In the drive wheel of our cart, two 6004 ball bearings run on a fixed 20 mm axle. Something has to hold their inner rings apart, and that is this part.

Datum is the wheel's middle plane. The facing sides of the inner rings must stand at 26 mm to each side of it. The rings' shoulders are 27 mm in diameter. The hub around them turns and has a bore of 36 mm between the bearings; its two shoulders for the outer rings are 51.8 mm apart. Screws in the axle's ends clamp the whole stack of rings with up to 25 kN.

The part stands still with the axle. Damp may get in. One per cart, 20 carts a year.

Length is what counts here. The spacer is 52 mm long, 0.2 mm more than the distance between the hub's shoulders. The inner rings therefore meet it before both outer rings can bottom, and clamping can't squeeze the balls sideways.

The outside is 26 mm, just under the rings' 27 mm shoulders, so it bears only on the inner rings and clears the turning hub by 5 mm all round. The bore is 20.25 mm, to slide over the axle without locating on it.

With its edges broken by 0.5 mm, the end face has 169 mm². At 25 kN that is 148 MPa, which S235 carries. With an outside of 24 mm it would see about 268 MPa and yield.

It is turned so that both faces come out square to the bore, then zinc-plated against damp, as paint would creep under the clamp load.

The model, in build123d:

```python
"""Hub spacer. The axle runs along z; one end face is z = 0, and the wheel's middle plane is z = 26."""

from build123d import *

AXLE_D = 20
HUB_HALF = 38
SPACER_D = 26
WHEEL_BEARING_W = 12


class Turned(BasePartObject):
    """A solid of revolution about z, from its half section as (radius, z)."""

    def __init__(self, outline, mode=Mode.ADD):
        super().__init__(Solid.revolve(Face(Wire.make_polygon([(r, 0, z) for r, z in outline])), 360, Axis.Z), mode=mode)


def tube_outline(outside, inside, length, edge=0.5):
    """Half section of a sleeve with broken outer edges."""
    return [(inside / 2, 0), (outside / 2 - edge, 0), (outside / 2, edge), (outside / 2, length - edge), (outside / 2 - edge, length), (inside / 2, length)]


HUB_SPACER_L = 2 * (HUB_HALF - WHEEL_BEARING_W)
SPACER_BORE = AXLE_D + 0.25


def spacer_outline(length):
    return tube_outline(SPACER_D, SPACER_BORE, length)


with BuildPart() as spacer:
    Turned(spacer_outline(HUB_SPACER_L))

result = spacer.part
```
